Three ring-shaped current sensors feed and power a breaker's protection relay. They must become one sealed unit that slips over three cable bushings. Distances out are from the bushings' clamp plate.

- Bushing collars: 70 mm diameter, 107 mm apart in a row; the connectors' cones begin 57 mm out.
- On the plate, stud ends and voltage-tap lugs stand up to 10 mm out. Some lie within 51 mm of a bushing's axis.
- M6 threads in the plate: 53.5 mm either side of the middle axis, 18 mm below it. Each is a clinch nut behind an 8.7 mm hole in the stainless sheet.
- To be enclosed: three wound cores, 77 mm inside, 97 outside, 20 high; two flat links joining them on the row's centre line.
- Four M4 brass inserts, 7 mm diameter and 10.5 long, stand on the windings' front faces and must be reachable from the front.
- Secondary current 0.1 A at 200 A.
- -25 to 40 °C, 30 years, 2,000 units a year.

Casting is the direct way to hold three windings at the bushings' pitch and seal their joints. I pour polyurethane round them under vacuum, so that it fills the thin walls and leaves no air among the turns. It stays tough enough to follow the steel cores through the temperature range.

- **Bores:** 72 mm, which leaves 1 mm round each collar.
- **Walls:** 2.5 mm inside, outside and behind the windings, giving rings of 102 mm. A web 56 mm high joins them.
- **Front:** 10.5 mm of resin covers the windings, exactly the length of the terminal inserts, whose faces end flush.
- **Feet:** two, 14 mm in diameter and 12 mm high. They hold the body 2 mm clear of the stud ends and leave room for the tap lugs.
- **Bolt holes:** 12 mm in the resin, right through feet and body. Each is filled by a cast-in sleeve of zinc-plated steel, 6.6 mm inside and 45 mm long, flush at both ends. Without it, a fully tightened M6 puts about 9 kN on a foot's 120 mm² of bare resin, or 75 MPa, under which polyurethane creeps and the bolt works loose. Round the plate's 8.7 mm hole the sleeve bears on 54 mm², at about 170 MPa, which the stainless sheet withstands. An M6 washer is no wider than the sleeve, so knurling round the sleeve's middle keeps the resin from sliding off it. The holes pass below the links, with 1.9 mm of resin to the nearest winding, and 1 mm round the sleeve in each foot.

The front face ends 45 mm out, 12 mm before the cones.

The model, in build123d:

```python
"""Sensor block."""

from functools import cache
from math import cos, radians, sin
from build123d import *

PHASE_PITCH = 107
PHASES = (-PHASE_PITCH, 0, PHASE_PITCH)
TAP_D = 7
COLLAR_D = 70
CUT = Mode.SUBTRACT


def polar(r, angle, about=(0, 0)):
    return about[0] + r * cos(radians(angle)), about[1] + r * sin(radians(angle))


def pair(x, y=0):
    return [(-x, y), (x, y)]


def block(x, y, z, mode=Mode.ADD):
    """A box between two values on each axis."""
    with Locations((min(x), min(y), min(z))):
        Box(*(abs(b - a) for a, b in (x, y, z)), align=Align.MIN, mode=mode)


def raised(sketch, z0, z1, on=Plane.XY, mode=Mode.ADD, draft=0):
    """A sketch extruded from z0 to z1 above a plane."""
    extrude(on.offset(z0) * sketch, abs(z1 - z0), dir=on.z_dir * (1 if z1 > z0 else -1), taper=draft, mode=mode)


def rounds(d, z0, z1, at=((0, 0),), on=Plane.XY, mode=Mode.ADD):
    with Locations(*(on.location * Pos(x, y, (z0 + z1) / 2) for x, y in at)):
        Cylinder(d / 2, abs(z1 - z0), mode=mode)


def holes(d, z0, z1, at=((0, 0),), on=Plane.XY):
    rounds(d, z0, z1, at, on, CUT)


def outline(points, r=0):
    """A polygon with all corners rounded by r; a third number rounds that corner alone."""
    corners = [p[:2] for p in points]
    area = sum(a[0] * b[1] - b[0] * a[1] for a, b in zip(corners, corners[1:] + corners[:1]))
    with BuildSketch() as s:
        Polygon(*(corners if area > 0 else corners[::-1]), align=None)
        if r:
            fillet(s.vertices(), r)
        for x, y, radius in (p for p in points if len(p) > 2):
            fillet(s.vertices().sort_by_distance((x, y, 0))[0], radius)
    return s.sketch


def oblong(x, y, r=0):
    return outline([(x[0], y[0]), (x[1], y[0]), (x[1], y[1]), (x[0], y[1])], r)


def centred(wide, high, r=0, at=(0, 0)):
    return oblong((at[0] - wide / 2, at[0] + wide / 2), (at[1] - high / 2, at[1] + high / 2), r)


SENSOR_BOLTS = pair(PHASE_PITCH / 2, -18)
SLEEVE_D = 12  # steel sleeves, 6.6 inside, are cast in and take the bolts' force
SENSOR_D, SENSOR_Z = (COLLAR_D + 2, 102), (12, 45)
RING_D, RING_Z, WINDING_T = (81, 93), (16.5, 32.5), 2  # the core, and the build of the winding round it
RING_FACE, RING_R, STAR_T = RING_Z[1] + WINDING_T, sum(RING_D) / 4, 1
SENSOR_RINGS = [(x, 0) for x in PHASES]
SENSOR_TERMINALS = [polar(RING_R, 270, at) for at in SENSOR_RINGS] + [polar(RING_R, 240, SENSOR_RINGS[0])]  # L1, L2, L3, star point


def wound_core():
    """On its front, a gap parts the winding's start from its end."""
    t, (d0, d1), (z0, z1) = WINDING_T, RING_D, RING_Z
    with BuildPart() as p:
        revolve(Plane.XZ * oblong((d0 / 2 - t, d1 / 2 + t), (z0 - t, z1 + t)), Axis.Z)
        holes(4, z1, z1 + t, [polar(RING_R, 254)])
    return p.part


@cache
def make_star_link():
    """Joins the ends of two windings."""
    with BuildPart() as p:
        raised(centred(PHASE_PITCH - 2 * RING_R + 6, 6, 1), 0, STAR_T)
    return p.part


@cache
def make_sensor_block():
    """Stands on two feet, round the collars of the breaker's bushings."""
    with BuildPart() as p:
        rounds(SENSOR_D[1], *SENSOR_Z, SENSOR_RINGS)
        block(PHASES[::2], (-28, 28), SENSOR_Z)
        holes(SENSOR_D[0], *SENSOR_Z, SENSOR_RINGS)
        fillet(p.edges().group_by(Axis.Z)[-1], 1.5)
        rounds(14, 0, SENSOR_Z[0], SENSOR_BOLTS)
        holes(SLEEVE_D, 0, SENSOR_Z[1], SENSOR_BOLTS)
        with Locations(*SENSOR_RINGS):
            add(wound_core(), mode=CUT)
        with Locations(*((*at, RING_FACE) for at in pair(PHASE_PITCH / 2))):
            add(make_star_link(), mode=CUT)
        holes(TAP_D, RING_FACE, SENSOR_Z[1], SENSOR_TERMINALS)
    return p.part


result = make_sensor_block()
```
